- Meters rice for one row of a flying seeder by carrying it from a bin to a chute.
- Rates: 20 to 90 kg/ha at 2 m/s with rows 250 mm apart, from a motor that runs at 10 to 100 rpm.
- At 30 kg/ha the seed should fall in hills no more than 0.2 m apart.
- Bare rice weighs about 0.58 kg a litre, and pockets are taken to fill to 80%.
- Datum: the shaft's axis. The shaft is 7.99 mm across, 7.2 mm over its flat, and the flat runs the wheel's full width.
- The chamber is 19.6 mm wide, with a sprung flap at radius 30.5 mm on the filling side.
- A jam can bring the motor's full 1.2 N·m.
- Abrasive husks, dust and damp.
- 150 a year.

Two limits fix the pockets. Ninety kg/ha is 4.5 g/s, so the wheel must give at least 2.7 g a turn at 100 rpm. Hills 0.2 m apart at 30 kg/ha allow at most 0.15 g in each.

I use 24 flutes, 5 mm wide and 3.6 mm deep, across a wheel 60 mm in diameter and 18.8 mm wide. Each holds 0.28 cm³, so it drops 0.13 g; a turn gives 3.2 g, and the hills lie 0.175 m apart. Round flute bottoms let the grains fall out.

Acetal slides well on husks and hardly swells in damp. The wheel is milled from a slice of bar in two set-ups. Five windows between 3 mm spokes take out weight and leave 2.4 mm of rim under the flutes.

A broached D bore, 0.1 mm over the shaft, drives it without a screw. At 1.2 N·m the flat bears about 17 MPa on average, which acetal stands.

The model, in FreeCAD:

```python
"""Seed wheel. Flutes of 0.28 cm3 that fill to 80%, five bare grains each. At 2 m/s, 14 to 100 rpm sows 15 to 105 kg a hectare;
the hills lie 0.18 m apart at 30 kg and 0.12 m at 45."""

import math

import FreeCAD as App
import Part
from FreeCAD import Vector

WHEEL_D = 60
WHEEL_W = 18.8
FLUTES, FLUTE_W, FLUTE_DEPTH = 24, 5, 3.6
WHEEL_SPOKES, WHEEL_SPOKE_W, WHEEL_HUB_D, WHEEL_RIM_D = 5, 3, 14, 48
WINDOW_FILLET = 3.2
BEARING = (8, 16, 5)
SHAFT_FLAT = 7.2
Z = Vector(0, 0, 1)


def arc(a, b, c):
    return Part.Arc(a, b, c).toShape()


def line(a, b):
    return Part.LineSegment(a, b).toShape()


def polar(face, count):
    return [face.rotated(Vector(0, 0, 0), Z, i * 360 / count) for i in range(count)]


def wheel_bore():
    """D bore, 0.1 over the shaft."""
    r = BEARING[0] / 2 + 0.05
    y = SHAFT_FLAT - BEARING[0] / 2 + 0.05
    x = math.sqrt(r**2 - y**2)
    left, right = Vector(-x, y, 0), Vector(x, y, 0)
    return Part.Face(Part.Wire([arc(left, Vector(0, -r, 0), right), line(right, left)]))


def window_corner(r, side):
    """Ends and middle of the fillet between a spoke and the circle r: side 1 at the hub, -1 at the rim."""
    f = WINDOW_FILLET
    offset = WHEEL_SPOKE_W / 2 + f
    reach = r + side * f
    centre = Vector(math.sqrt(reach**2 - offset**2), -offset, 0)
    on_spoke = centre + Vector(0, f, 0)
    on_circle = centre * (r / reach)
    middle = centre + (on_spoke + on_circle - centre * 2).normalize() * f
    turn = App.Rotation(Z, 180 / WHEEL_SPOKES)
    return [turn.multVec(p) for p in (on_circle, middle, on_spoke)]


def wheel_windows():
    hub = window_corner(WHEEL_HUB_D / 2, 1)
    rim = window_corner(WHEEL_RIM_D / 2, -1)
    hub_low = [Vector(p.x, -p.y, 0) for p in hub]
    rim_low = [Vector(p.x, -p.y, 0) for p in rim]
    window = Part.Face(Part.Wire([
        arc(rim_low[0], Vector(WHEEL_RIM_D / 2, 0, 0), rim[0]),
        arc(*rim),
        line(rim[2], hub[2]),
        arc(hub[2], hub[1], hub[0]),
        arc(hub[0], Vector(WHEEL_HUB_D / 2, 0, 0), hub_low[0]),
        arc(*hub_low),
        line(hub_low[2], rim_low[2]),
        arc(rim_low[2], rim_low[1], rim_low[0]),
    ]))
    return polar(window, WHEEL_SPOKES)


def wheel_flutes():
    """Round-bottomed flutes, open past the wheel's edge."""
    r = FLUTE_W / 2
    bottom = WHEEL_D / 2 - FLUTE_DEPTH
    inner, outer = bottom + r, bottom + 2 * FLUTE_W
    a, b = Vector(inner, r, 0), Vector(inner, -r, 0)
    c, d = Vector(outer, -r, 0), Vector(outer, r, 0)
    flute = Part.Face(Part.Wire([arc(a, Vector(bottom, 0, 0), b), line(b, c), line(c, d), line(d, a)]))
    return polar(flute, FLUTES)


base = Vector(0, 0, -WHEEL_W / 2)
wheel = Part.makeCylinder(WHEEL_D / 2, WHEEL_W, base)
profiles = wheel_flutes() + wheel_windows() + [wheel_bore()]
wheel = wheel.cut([p.translated(base).extrude(Z * WHEEL_W) for p in profiles])

result = wheel.removeSplitter()
Part.show(result)
```
